A display wheel, 200 mm across, sits straight on the shaft of a stepper motor. This part holds the motor upright on a moving plate. Datum: the wheel's axis and the motor's front face.

- Motor: NEMA 23, 56.4 square, 0.7 kg, pilot 38.1, four M4 screws on a 47.14 square, fitted from behind.
- Plate: its top is 84 below the axis, with a groove 10.2 wide and 2 deep, centred on the screws, to locate the part. M5 screws come up at 0 and ±28 across, 5 in front of the motor's face, and reach 10 into the part.
- A hub flange, 50 across, turns 18 in front of the motor's face. Its 22 mm boss reaches back to 3.
- An M8 proximity switch points forward, 40 below the axis.
- The plate, 2.8 kg with all it carries, accelerates sideways at up to 136 m/s² under its motor. An end buffer stops it with up to 750 N, or 268 m/s². About 1 kg of it is on the axis.
- Ten a year, in full view.

I take a flat upright of 6061, 10 mm thick. The M5 screws enter its lower edge, and 10 mm leaves 2.5 mm of metal on each side of them. It also leaves 8 mm to the turning flange, and 0.2 mm of play in the groove.

The sideways force lies in the plate's own plane, where it is stiff. It is greatest at the buffer: 1 × 268 = 268 N at 86 mm above the groove's floor, or 23 N m. The base is 80 mm wide to spread that over the outer screws. About the base's edge the far screw takes at most 23,000/68 = 338 N. Above, the part narrows to 60 mm, just over the motor's width, so that little shows behind the wheel.

The pilot hole goes right through, so the hub's boss can turn inside it; a chamfer on the motor's side leads the pilot in. The motor's M4 holes are threaded, so no nuts are needed in front. An M8 x 1 thread takes the switch.

The part in CadQuery (millimetres):

```python
"""Motor post. About the wheel's axis; z = 0 is the face for the NEMA 23 motor. y points up, z forward.
CAR_Z, BRIDGE_Z, POST_Z and WHEEL_Z are heights over a level 148 below the axis."""

import cadquery as cq

SIDES = (-1, 1)


def corners(dx, dy):
    """Four points, dx and dy apart, about the origin."""
    return [(i * dx / 2, j * dy / 2) for i in SIDES for j in SIDES]


PITCH = {3: 0.5, 4: 0.7, 5: 0.8, 6: 1.0}
LEAD_IN = 0.5
CAR_Z = 56
BRIDGE_T = 8
BRIDGE_Z = CAR_Z + BRIDGE_T
POST_T = 10
POST_W = 80
POST_TOP_W = 60
POST_SUNK = 2
POST_SCREWS, POST_TAP = (-28, 0, 28), 12
WHEEL_Z = 148
STEPPER_PILOT = 38.1
STEPPER_HOLES = corners(47.14, 47.14)
INDEX_R = 40
INDEX_D = 8


def tapped(body, plane, points, size, depth):
    """Blind threads, with the core drilled three pitches further."""
    body = body.copyWorkplane(plane).pushPoints(points).hole(size, depth)
    return body.copyWorkplane(plane).pushPoints(points).hole(size - PITCH[size], depth + 3 * PITCH[size])


def mirrored(half):
    """A closed outline from its right half."""
    return half + [(-x, y) for x, y in reversed(half)]


POST_Z = BRIDGE_Z - POST_SUNK

base, top = POST_Z - WHEEL_Z, POST_TOP_W / 2
post = (
    cq.Workplane("XY")
    .polyline(mirrored([(POST_W / 2, base), (POST_W / 2, base + 20), (top, -top), (top, top)]))
    .close()
    .extrude(POST_T)
    .edges("|Z and >Y")
    .fillet(5)
    .edges("|Z")
    .edges(cq.selectors.BoxSelector((-POST_W, base + 1, -1), (POST_W, -top + 1, POST_T + 1)))
    .fillet(20)
)
post = post.pushPoints([(0, 0)]).circle(STEPPER_PILOT / 2).cutThruAll()
post = post.pushPoints(STEPPER_HOLES).circle(4 / 2).cutThruAll()
post = post.pushPoints([(0, -INDEX_R)]).circle(INDEX_D / 2).cutThruAll()
post = post.faces("<Z").edges(cq.selectors.NearestToPointSelector((0, 0, 0))).chamfer(LEAD_IN)

foot = cq.Workplane("XZ", origin=(0, base, POST_T / 2))
post = tapped(post, foot, [(x, 0) for x in POST_SCREWS], 5, POST_TAP)

result = post
```
